At the left end of a syringe pump's drive, one block must carry two guide rods and the free end of a lead screw. Datum: the screw's axis where it meets the block's right face; y across, z up.

- Rods: 6.3 mm diameter, at y = ±49.5, z = 0, entering 9.5 mm; they must not shift.
- Screw tail: 6.3 mm, entering 10 mm, turning at 120 rpm in a bush 8 mm outside and 10 mm long. It must be free to grow lengthwise.
- Deck: 1.2 mm sheet, top at z = −16, with screw holes 5.5 mm left of the face at y = ±30. M4 × 10 screws come up through 1 mm washers.
- A knob on the pusher passes overhead, down to z = 12. The case ends 25 mm to the left.

The rods bring up to 100 N sideways between them. At the end of travel the pusher stalls against the right face with 415 N. Salt solutions get spilt here. Yearly need: 400.

Three bores must line up with their partners at the other end of the rods, so they are reamed or seated in one set-up in a block milled from 6061-T6 bar. Anodising protects it from salt solutions.

The block is 19 mm long, 110 wide and 23 high. Its top at z = 7 leaves 5 mm under the passing knob and 3 mm of metal over the bush's seat. The rod bores are 6.35 mm and 10.5 mm deep, 1 mm more than the rods need. M4 set screws from below lock the rods. The bush's seat is 12 mm deep, so the screw's tail never bottoms.

The stall decides the hold-down. A push of 415 N at 16 mm above the deck tips the block about its left edge, 13.5 mm from the screws: 415 × 16/13.5 = 492 N, or 246 N a screw, even without the rods' help. The M4 threads are 9 mm deep, and the screws use 7.8 mm of that.

The model, in build123d:

```python
"""End block."""

from math import radians, tan
from build123d import *

PITCH = {2.5: 0.45, 3: 0.5, 4: 0.7, 5: 0.8}
AXIS_H = 16
BLOCK_W, BLOCK_R, LEAD_IN = 110, 3, 0.3
ROD_Y = 49.5
BORE = 6.35
BUSH_D = 8
FIX_DEPTH = 9
END_L = 19
END_TOP = 7
END_ROD_DEPTH, END_BUSH_DEPTH, END_FIX_Y, END_FIX_X = 10, 12, 30, -5.5
HIGH = (Align.CENTER, Align.CENTER, Align.MAX)
TO_RIGHT = Rot(0, 90, 0)
DOWN = Rot(180, 0, 0)


def outline(corners, plane=Plane.XY):
    """A face through corners (u, v) or (u, v, radius)."""
    with BuildSketch() as sketch:
        Polygon(*[c[:2] for c in corners], align=None)
        for u, v, r in (c for c in corners if len(c) == 3):
            fillet(sketch.vertices().sort_by_distance((u, v, 0))[0], r)
    return plane * sketch.sketch


def both_sides(half):
    """The corners of a symmetric outline, from those on its right."""
    return half + [(-c[0], *c[1:]) for c in reversed(half)]


def turned(profile):
    """A solid about Z through (radius, z)."""
    with BuildPart() as body:
        with BuildSketch(Plane.XZ):
            Polygon(*profile, align=None)
        revolve(axis=Axis.Z)
    return body.part


def drilled(d, depth):
    """A blind hole with its lead-in and the drill's point, down from z = 0."""
    r = d / 2
    return turned([(0, 0), (0, -depth - r * tan(radians(20))), (r, -depth), (r, -LEAD_IN), (r + LEAD_IN, 0)])


def tapped(d, depth):
    """A blind thread, drilled three pitches deeper, down from z = 0."""
    core, end = (d - PITCH[d]) / 2, depth + 3 * PITCH[d]
    return turned([(0, 0), (0, -end - core * tan(radians(20))), (core, -end), (core, -depth), (d / 2, -depth), (d / 2, 0)])


def sink(hole, facing, points):
    """Cuts the hole at each point of a face that looks the way of facing."""
    for point in points:
        add(Pos(point) * facing * hole, mode=Mode.SUBTRACT)


def block_outline(bottom, top):
    return both_sides([(BLOCK_W / 2, bottom), (BLOCK_W / 2, top, BLOCK_R)])


with BuildPart() as block:
    extrude(outline(block_outline(-AXIS_H, END_TOP), Plane.YZ), END_L, dir=(-1, 0, 0))
    sink(drilled(BORE, END_ROD_DEPTH + 0.5), TO_RIGHT, [(0, side * ROD_Y, 0) for side in (-1, 1)])
    sink(drilled(BUSH_D, END_BUSH_DEPTH), TO_RIGHT, [(0, 0, 0)])
    sink(tapped(4, FIX_DEPTH), DOWN, [(END_FIX_X, side * END_FIX_Y, -AXIS_H) for side in (-1, 1)])
    with Locations(*[(END_FIX_X, side * ROD_Y, 0) for side in (-1, 1)]):  # the rods' set screws
        Cylinder(2, AXIS_H, align=HIGH, mode=Mode.SUBTRACT)

result = block.part
```
